Under the tanks of a disinfecting robot, a flat hatch covers an opening in the deck, with electrics below. This part keeps drips and fog out, and has to seal again after each opening.

Datum: the opening's centre.

- Deck opening: 188 × 254 mm, corners of 10 mm radius.
- Hatch: 3 mm sheet, 228 × 294 mm, corners of 6 mm radius.
- Ten M5 screws at (±104, ±131), (±35, ±137) and (±104, 0), into open nuts in the deck. Threadlocker, fresh at each closing, seals their threads.
- Round each screw a metal spacer, 10 mm across and 2 mm high, sets the gap between hatch and deck.
- No pressure, only splashes and standing drops of dilute peroxide.
- 30 a year.

The gap is fixed at 2 mm by the spacers, so the seal must be thicker and soft. Closed-cell EPDM sponge, 3 mm thick, is squeezed by a third. It fills small waves in the sheet between screws up to 131 mm apart, and doesn't soak up liquid. EPDM withstands dilute peroxide.

The frame follows the hatch's outline, 228 × 294 mm, and is 20 mm wide, the full overlap between hatch and deck. Ten holes of 10.4 mm let the spacers through, so the screws tighten on metal and can't crush the sponge. Beside each hole at least 4.8 mm of sponge remains on the inner and the outer side, which keeps the seal closed round the screw.

The frame is cut in one piece, so there is no joint to leak. A laser cuts it straight from sheet; at 30 a year a cutting die isn't worth making. The sheet must contain no neoprene or PVC, which give off hydrogen chloride under a laser.

CAD program (CadQuery, mm):

```python
"""Hatch gasket, not yet squeezed. The opening's centre lies at (0, 211), the underside on z = 0."""

import cadquery as cq

SIDES = (-1, 1)


def corners(x, y):
    return [(i * x, j * y) for i in SIDES for j in SIDES]


GASKET_T = 3
SPACER_D = 10
HATCH_AT = (0, 211)
HATCH = (228, 294)
HATCH_LAP = 20
HATCH_SCREWS = [(x, HATCH_AT[1] + y) for x, y in corners(104, 131) + corners(35, 137) + [(-104, 0), (104, 0)]]
middle = HATCH_AT
size = HATCH
width = HATCH_LAP
screws = HATCH_SCREWS

opening = (
    cq.Workplane("XY")
    .center(*middle)
    .rect(size[0] - 2 * width, size[1] - 2 * width)
    .extrude(GASKET_T)
    .edges("|Z")
    .fillet(6)
)

frame = (
    cq.Workplane("XY")
    .center(*middle)
    .rect(*size)
    .extrude(GASKET_T)
    .edges("|Z")
    .fillet(6)
    .cut(opening)
)

holes = cq.Workplane("XY").pushPoints(screws).circle(SPACER_D / 2 + 0.2).extrude(GASKET_T)

result = frame.cut(holes)
```
